An inductive switch reports a gripper jaw's position by looking at the head of an M2 x 10 screw. This small part hangs under the jaw and carries that screw. Datum: the jaw's sole, on the part's axis; x is the jaw's direction of travel, mm.
- In the sole: a slot along x, 4.04 wide, 9 long and 1.5 deep; from its floor a 3.1 hole goes 4 further up.
- The screw lies along x, 4.2 below the sole, with the underside of its head 7 to 10 from the axis. It is turned from outside to set the switching point and must then stay put.
- Below the sole the part moves in a slot 5 wide and 6.5 deep, with 3.8 to spare on either side of its axis along x.
- It carries no load except the key's torque. Grease and some coolant reach it.
- 1,600 a year, cheap, and hard to fit wrongly.

With almost no load, ease of cutting settles the material: free-cutting steel 11SMnPb30, turned from 6 mm bar and blackened.

Two flats 4 apart fit the jaw's slot and line the cross thread up with the jaw's travel, so nobody has to aim it during assembly. They also take the key's torque. A spigot 3 across and 3.5 long goes up the hole, with 0.05 a side for retaining compound.

The shank reaches 6.2 below the sole, 0.3 clear of the slot's floor. The thread runs across the full 6 mm width, so even at the outermost setting about 2.5 of M2 thread holds the screw, with a weak threadlocker. Both ends of the thread are countersunk, so the pin works either way round.

The part in build123d (millimetres):

```python
"""Target pin."""

from build123d import *

BODY_H = 23.5
LEAD_IN = 0.3
END_HOLE_Z = 19.3
PIN_D, PIN_H, PIN_FLATS, TARGET_THREAD, PIN_COUNTERSINK = 6, 6.2, 4, 2, 2.8  # M2
PIN_SEAT_H = 1.5
SPIGOT_D = 3
SPIGOT_H = 3.5
TARGET_DROP = BODY_H - END_HOLE_Z
SIDES = (1, -1)
LEFT = (-1, 0, 0)
RIGHT = (1, 0, 0)
ON_FLOOR = (Align.CENTER, Align.CENTER, Align.MIN)


def on(points, out):
    """Places on an upright face that looks toward out."""
    return Locations(*[Plane(point, z_dir=out) for point in points])


def edges_at(part, z):
    return part.edges().filter_by(lambda e: abs(e.bounding_box().min.Z - z) < 1e-4 and abs(e.bounding_box().max.Z - z) < 1e-4)


with BuildPart() as pin:
    # shank with two flats, and spigot
    with BuildSketch(Plane.XY.offset(PIN_SEAT_H)):
        Circle(PIN_D / 2)
        Rectangle(2 * PIN_D, PIN_FLATS, mode=Mode.INTERSECT)
    extrude(amount=-PIN_SEAT_H - PIN_H)
    with Locations((0, 0, PIN_SEAT_H)):
        Cylinder(SPIGOT_D / 2, SPIGOT_H, align=ON_FLOOR)
    chamfer(edges_at(pin, PIN_SEAT_H + SPIGOT_H), LEAD_IN)

    # thread for the target screw, countersunk at both ends, so that the pin fits either way round
    for i, out in zip(SIDES, (RIGHT, LEFT)):
        with on([(i * PIN_D / 2, 0, -TARGET_DROP)], out):
            CounterSinkHole(TARGET_THREAD / 2, PIN_COUNTERSINK / 2, PIN_D, 90)

result = pin.part
```
